Four lifting screws must turn in step. Each carries a gear of 48 teeth, module 2.5, 22 mm wide, 20° pressure angle, its teeth thinned by 0.12 mm for backlash; the four stand at 90° on a 190 mm radius. One of them is driven. Your wheel sits in the middle and passes the motion to the other three, at up to 69 rpm and 800 N on the teeth, in grease.

Take the lower face of the screw gears as zero height. The wheel runs on a sealed bearing, 150 × 190 × 20, from height 0 to 20. Its inner ring stays still on a hollow post, so the outer ring turns with you and must be held both ways. Above, a bridge 158 mm across covers the post, and a guard lies at height 27. Below there are 20 mm free. We need 400 a year.

The centre distance fixes the teeth: 2 × 190 / 2.5 − 48 = 104. They are 22 mm wide like their mates, and thinned by 0.12 mm like them, which gives each mesh 0.24 mm of backlash.

Tooth stress is low: 800 / (22 × 2.5) × 2.2 gives about 32 N/mm². The wheel can therefore be turned and hobbed from a quenched and tempered 42CrMo4 ring. Hardening after cutting would risk warping a 265 mm ring for no gain.

The bearing goes in from below. Its seat is 189.96 mm, a light press fit, because the outer ring turns under load. A 4 mm lip with a 182 mm bore stops it at the top and clears the bridge by 12 mm all round. The lip's top lies at height 24, under the guard. Six M4 threads on a 208 mm circle in the lower face take a retaining ring. They are tapped 8 mm deep and stay blind, so grease has no way through.

The part in build123d (millimetres):

```python
"""Central gear. z counts from the floor; the brief's zero height, the gears' lower face, lies at z = 172."""

import math
from functools import cache
from build123d import *

LIFT_MODULE = 2.5
CENTRAL_TEETH = 104
BACKLASH = 0.12  # this wheel's share; its mates bring as much again
GEAR_Z = (172, 194)
RING_BEARING = (150, 190, 20)  # ISO 15 61830
RETAINER_SCREW_R = 104
BRIDGE_Z = GEAR_Z[0] + RING_BEARING[2]
PITCH = {3: 0.5, 4: 0.7, 5: 0.8, 6: 1, 8: 1.25, 10: 1.5}
UP, DOWN = (0, 0, 1), (0, 0, -1)
UNDER = (Align.CENTER, Align.CENTER, Align.MAX)


def sind(a):
    return math.sin(math.radians(a))


def cosd(a):
    return math.cos(math.radians(a))


def polar(r, a, x=0, y=0):
    return x + r * cosd(a), y + r * sind(a)


def circle(r, count, start=0, x=0, y=0):
    return [polar(r, start + 360 * k / count, x, y) for k in range(count)]


def level(z, down=False):
    return Plane((0, 0, z), (1, 0, 0), DOWN if down else UP)


RETAINER_SCREWS = circle(RETAINER_SCREW_R, 6)


def holes(points, d, depth, plane):
    """Holes that go down from a plane."""
    with Locations(plane), Locations(*points):
        Cylinder(d / 2, depth, align=UNDER, mode=Mode.SUBTRACT)


def blind_threads(points, screw, depth, plane):
    """Tapped holes, drilled three pitches past the thread."""
    holes(points, screw, depth, plane)
    holes(points, round(screw - PITCH[screw], 1), depth + 3 * PITCH[screw], plane)


def section(profile):
    """The half section of a round piece, from (radius, height) corners."""
    with BuildSketch(Plane.XZ) as half:
        Polygon(*profile, align=None)
    return half.sketch


def teeth(module, count, backlash=BACKLASH):
    """A 20 degree involute wheel with a tooth on +x."""
    pitch = module * count / 2
    base, root, tip = pitch * cosd(20), pitch - 1.25 * module, pitch + module
    involute = lambda r: math.degrees(math.sqrt(max(r / base, 1) ** 2 - 1) - math.acos(min(base / r, 1)))
    half = lambda r: 90 / count - math.degrees(backlash / 2 / pitch) + involute(pitch) - involute(r)
    low = max(base, root + 0.25 * module)
    flank = [(r, half(r)) for r in (low, (low + tip) / 2, tip)]
    foot = min(half(low) + math.degrees(0.2 * module / root), 170 / count)
    edges = []
    for k in range(count):
        at = lambda r, a: (*polar(r, 360 * k / count + a), 0)
        edges += [Edge.make_line(at(root, -foot), at(low, -half(low))), Edge.make_three_point_arc(*[at(r, -a) for r, a in flank]),
                  Edge.make_line(at(tip, -half(tip)), at(tip, half(tip))), Edge.make_three_point_arc(*[at(r, a) for r, a in flank[::-1]]),
                  Edge.make_line(at(low, half(low)), at(root, foot)), Edge.make_line(at(root, foot), at(root, 360 / count - foot))]
    return Face(Wire(edges))


def tooth_gaps(module, count, z, backlash=BACKLASH):
    """What the hob takes from a blank."""
    wheel = teeth(module, count, backlash)
    return Solid.extrude(Face(Wire.make_circle(module * (count / 2 + 2)), [wheel.outer_wire()]).moved(Pos(0, 0, z[0])), (0, 0, z[1] - z[0]))


def tip_d(module, count):
    return module * (count + 2)


CENTRAL_R, RACE_R = tip_d(LIFT_MODULE, CENTRAL_TEETH) / 2, RING_BEARING[1] / 2
RACE_SEAT_R = RACE_R - 0.02  # N7, as the outer ring turns
CENTRAL_GEAR = [(RACE_R + 1, GEAR_Z[0]), (CENTRAL_R - 0.7, GEAR_Z[0]), (CENTRAL_R, GEAR_Z[0] + 0.7), (CENTRAL_R, GEAR_Z[1] - 0.7), (CENTRAL_R - 0.7, GEAR_Z[1]),
                (RACE_R + 10, GEAR_Z[1]), (RACE_R + 8, GEAR_Z[1] + 2), (RACE_R - 4, GEAR_Z[1] + 2), (RACE_R - 4, BRIDGE_Z), (RACE_SEAT_R, BRIDGE_Z), (RACE_SEAT_R, GEAR_Z[0] + 1)]


@cache
def make_central_gear():
    with BuildPart() as gear:
        revolve(section(CENTRAL_GEAR), Axis.Z)
        add(tooth_gaps(LIFT_MODULE, CENTRAL_TEETH, GEAR_Z), mode=Mode.SUBTRACT)
        blind_threads(RETAINER_SCREWS, 4, 8, level(GEAR_Z[0], True))
    return gear.part


result = make_central_gear()
```
